This part ties column, stage guide and feet together inside a pipetting machine's base shell, whose room is 230 × 338 mm, centred 44 mm behind the nozzle axis. From that axis (x across, y to the rear) it takes two stage bearers (M6 at ±16, ±45; dowels 5 mm at ±42, ±45), the column (M6 at ±87, 84 and 118, and ±55, 131; its own fixed 5 mm dowels at ±70, 131), a 32 × 16 mm stop post at the origin (M5 at ±11, 0), the shell (M5 at ±106, 0 and 150), feet (M4 at ±96, −75 and 194), the protective earth (M4 at −30, 146; toothed washers under its tag and under the heads of the shell's screws bite through the plate's finish and so earth the shell too) and a 124 × 52 × 3 mm hatch at the front edge (M3 at ±54, −96), behind which the stop button and its 88 × 44 mm board, centred at 0, −99, come out downward. Stage-block screws at x ±32 and ±52, y ±32.5 and ±57.5, the stop post's ball plunger at the origin and two nest sensors at 22, ±17 are reached through the plate from below. Tip pressing puts 400 N down on the bearers and 400 N up into the column; 200 are needed a year.

Everything that must stay aligned stands on this one plate, so it is milled from 6061-T6, 224 × 332 × 15 mm, and anodised.

Pockets 11.5 mm deep lighten it from below and leave a 3.5 mm skin. The worst section is at the column's front screws, 84 mm behind the load: 80.8 mm of full thickness remain, and 400 × 84 / (80.8 × 15² / 6) gives about 11 MPa.

The bearers' dowels are pressed into holes 0.02 mm under size. The column brings its own dowels, so one enters a hole and the other a slot 6 mm long that points to it; their distance may scatter. The stop post sits in a seat 16.1 mm wide and 3 mm deep. The seat is 41 mm long, so the cutter's round corners stay clear of the post's square ones.

A 94 mm wide window and a 3 mm step at the front take the hatch flush. Plain 6.6 mm holes give access to the stage-block screws.

The model, in build123d:

```python
"""Base plate."""

from build123d import *

UP = (0, 0, 1)
DOWN = (0, 0, -1)
BELOW = (Align.CENTER, Align.CENTER, Align.MAX)


def both(size):
    return -size, size


def grid(firsts, seconds):
    return [(u, v) for u in firsts for v in seconds]


def shifted(points, du=0, dv=0):
    return [(u + du, v + dv) for u, v in points]


CLEARANCE = {2.5: 2.9, 3: 3.4, 4: 4.5, 5: 5.5, 6: 6.6}
LEAD_IN = 0.5
TIGHT = 0.02  # dowel holes are reamed so much under size where the dowel is pressed in
SLOT_RUN = 1  # of two dowels one stands in a slot, which is so much longer than the dowel is thick
SHELL_Y = 44
SHELL_SCREWS = grid(both(106), (0, 150))
FEET = grid(both(96), (-75, 194))
BASE_W, BASE_D, BASE_R, BASE_T = 224, 332, 16, 15
BASE_POCKETS = [((0, 176), (150, 52)), ((0, 96), (130, 44)), *[(centre, size) for x, y, size in (
    (62, 0, (64, 54)), (84, 52, (28, 36)), (80, -46, (36, 26)), (78, -101, (24, 28))) for centre in grid(both(x), [y])]]
BASE_POCKET_DEPTH = 11.5
BASE_FRONT = SHELL_Y - BASE_D / 2
HATCH_W, HATCH_D, HATCH_T, HATCH_R, HATCH_WINDOW = 124, 52, 3, 5, (94, 49)  # the button and its board come out downward
HATCH_SCREWS = grid(both(54), [BASE_FRONT + HATCH_D / 2])
STAGE_RAIL = dict(length=330, width=15, height=10, waist=12.6, pitch=40, holes=8, screw=3, hole=3.5, head=6, sink=4.5,
                  top=16, gap=4, block_w=32, block_l=42.1, steel_l=26.7, along=20, across=25, deep=4)
STAGE_RAIL_Y, STAGE_BLOCK_X = 45, 42
BEARER_SCREW_X = 16
BEARER_DOWEL_X = STAGE_BLOCK_X
BEARER_BLOCK_SCREWS = grid([x + dx for x in both(STAGE_BLOCK_X) for dx in both(STAGE_RAIL["along"] / 2)], both(STAGE_RAIL["across"] / 2))
STAGE_BLOCK_SCREWS = [place for y in both(STAGE_RAIL_Y) for place in shifted(BEARER_BLOCK_SCREWS, 0, y)]
POST_L = 32
POST_W = 16
POST_SEAT = 3
POST_SEAT_R = 4.5
POST_SCREWS = grid(both(11), [0])
HALL_X = 22
HALL_Y = 17
HALL_ACCESS_D = 10
HALLS = grid([HALL_X], both(HALL_Y))
INNER_X = 93
SEAM = 0.3
SIDE_POCKET_R = 9
RIB_T = 12
SPINE_Y = 124
SPINE_T = 14
SPINE_MID = SPINE_Y + SPINE_T / 2
RIB_MID = INNER_X - RIB_T / 2
RIB_END_Y, SPINE_END_X, SPINE_DOWEL_X = (84, 118), 55, 70
COLUMN_SCREWS = grid(both(RIB_MID), RIB_END_Y) + grid(both(SPINE_END_X), [SPINE_MID])
DOWEL_D, DOWEL_L = 5, 16
DOWEL_DEPTH = DOWEL_L / 2 + 2
SPINE_DOWELS = grid(both(SPINE_DOWEL_X), [SPINE_MID])
BEARER_DOWELS = grid(both(BEARER_DOWEL_X), both(STAGE_RAIL_Y))
GLUE_LINE = 0.1
BASE_EARTH_AT = (-30, 146)


def seats(way, level, points):
    """Places on a face across one axis, for holes or screws that go in along way."""
    axis = [abs(c) for c in way].index(1)
    return [Plane((*p[:axis], level, *p[axis:]), z_dir=-Vector(way)).location for p in points]


def bored(places, diameter, depth, lead_in=0):
    with Locations(*places):
        Cylinder(diameter / 2, depth, align=BELOW, mode=Mode.SUBTRACT)
        if lead_in:
            Cone(diameter / 2, diameter / 2 + lead_in, lead_in, align=BELOW, mode=Mode.SUBTRACT)


def hole_and_slot(way, level, dowels, diameter, depth, lead_in=0):
    """Seats for two dowels that are fast in the mating piece: a slot that points to the second, and a hole for the second."""
    slot, hole = seats(way, level, dowels)
    with BuildSketch(Plane(slot.position, x_dir=hole.position - slot.position, z_dir=way)) as outline:
        SlotOverall(diameter + SLOT_RUN, diameter + TIGHT)
    extrude(outline.sketch, depth, mode=Mode.SUBTRACT)
    bored([hole], diameter, depth, lead_in)


with BuildPart() as plate:
    with BuildSketch():
        with Locations((0, SHELL_Y)):
            RectangleRounded(BASE_W, BASE_D, BASE_R)
    extrude(amount=BASE_T)
    with BuildSketch():
        for centre, size in BASE_POCKETS:
            with Locations(centre):
                RectangleRounded(*size, SIDE_POCKET_R)
    extrude(amount=BASE_POCKET_DEPTH, mode=Mode.SUBTRACT)
    for (width, depth), height in ((HATCH_WINDOW, BASE_T), ((HATCH_W + 2 * SEAM, HATCH_D + SEAM), HATCH_T)):
        with BuildSketch():
            with Locations((0, BASE_FRONT)):
                RectangleRounded(width, 2 * depth, HATCH_R)
        extrude(amount=height, mode=Mode.SUBTRACT)
    bored(seats(UP, 0, HATCH_SCREWS), 3, BASE_T)
    bored(seats(UP, 0, FEET + [BASE_EARTH_AT]), 4, BASE_T)
    bored(seats(UP, 0, STAGE_BLOCK_SCREWS + [(0, 0)]), CLEARANCE[6], BASE_T)  # ways to the stage's blocks and its ball plunger
    bored(seats(UP, 0, HALLS), HALL_ACCESS_D, BASE_T)
    bored(seats(UP, 0, SHELL_SCREWS + POST_SCREWS), CLEARANCE[5], BASE_T)
    bored(seats(UP, 0, COLUMN_SCREWS + grid(both(BEARER_SCREW_X), both(STAGE_RAIL_Y))), CLEARANCE[6], BASE_T)
    bored(seats(UP, 0, BEARER_DOWELS), DOWEL_D - TIGHT, BASE_T)
    hole_and_slot(DOWN, BASE_T, SPINE_DOWELS, DOWEL_D, DOWEL_DEPTH, LEAD_IN)
    with BuildSketch(Plane.XY.offset(BASE_T)):  # seat of the stop post
        RectangleRounded(POST_L + 2 * POST_SEAT_R, POST_W + GLUE_LINE, POST_SEAT_R)
    extrude(amount=-POST_SEAT, mode=Mode.SUBTRACT)

result = plate.part
```
